A compression joint holds our valve on a 15.88 mm copper tube, and this nut tightens it. Take the mouth of the valve's port as the datum.

The port has a 13/16-18 UN outside thread, 10.9 mm long; behind it a plain band, as wide as the thread, runs 2.1 mm back to a shoulder. A loose brass sleeve lies on the tube: 16 mm bore, 18.3 mm outside, 7.5 mm long, with lips 0.3 mm thick at both ends. Finger tight, it reaches from 1.4 mm inside the mouth to 6.1 mm outside it. The nut must press the outer lip inward onto the tube, as the port's 25° cone does with the inner one.

Fitters go one and a quarter turns past finger tight, and some go two; the nut may not bottom before that. It stays dry, is in view, and is worked with an ordinary spanner. Quantity: 300,000 a year.

Since the nut stays dry, free-cutting C360 will do. Stock 15/16 in hexagon bar fits a common spanner and leaves 1.6 mm of wall outside the thread. Boring, threading and parting all happen in one chucking, so thread and cone share an axis; then the nut is chromed.

The cone is 2 mm deep at 25° a side, like the port's, so both lips close alike. It runs out into a 16.2 mm bore round the tube, through a 1.5 mm flange.

At 14.3 mm long, the nut has 6.2 mm of the port's thread inside it when finger tight. The thread ends one and a half pitches before the cone in a relief as wide as the port's thread, which lets the port run on inside: 4.6 mm, or 3.2 turns, before nut and port meet. Both ends are chamfered.

CAD program (OpenSCAD, mm):

```openscad
// Inlet nut. Its open end is at z = 0 and the tube leaves it toward +z; finger tight, the port's mouth is at z = 6.2.

$fn = 96;
eps = 0.01;

INCH = 25.4;
thread = 20.64;
nut_flats = 15 / 16 * INCH;
nut_corners = 27.3;
nut_face = 23.4;
nut_length = 14.3;
socket = 16;
NUT_END_ANGLE = 35;
NUT_MOUTH_ANGLE = 30;
NUT_RIM = 0.1;
NUT_LAND = 1.5;  // the nut's flange
NUT_PLAY = 0.1;  // what its bore adds on each side to the sleeve's 16 mm
// the cones in port and nut that close the sleeve's lips on the tube
CONE_ANGLE = 25;
CONE_DEPTH = 2;

cone_d = socket + 2 * CONE_DEPTH * tan(CONE_ANGLE);
nut_depth = nut_length - NUT_LAND - CONE_DEPTH;  // with the relief, the nut can go 3.2 turns past finger tight

// The chamfers at both ends of a nut, from its open end.
corner = nut_corners / 2;
mouth_face = nut_flats / 2 - NUT_RIM;
nut_outside = [
    [mouth_face, 0],
    [corner, (corner - mouth_face) * tan(NUT_MOUTH_ANGLE)],
    [corner, nut_length - (corner - nut_face / 2) * tan(NUT_END_ANGLE)],
    [nut_face / 2, nut_length]
];

// Down to the floor of the thread's relief: the bore round the tube, and the cone that drives the sleeve.
bore = socket / 2 + NUT_PLAY;
nut_inside = [
    [bore, nut_length],
    [bore, nut_depth + CONE_DEPTH],
    [cone_d / 2 + NUT_PLAY, nut_depth]
];

module turned() {
    rotate_extrude()
        polygon(concat(
            [[thread / 2, 0]],
            nut_outside,
            nut_inside,
            [[thread / 2, nut_depth]]
        ));
}

module nut() {
    intersection() {
        translate([0, 0, -eps])
            cylinder(d = nut_flats / cos(30), h = nut_length + 2 * eps, $fn = 6);
        turned();
    }
}

nut();
```
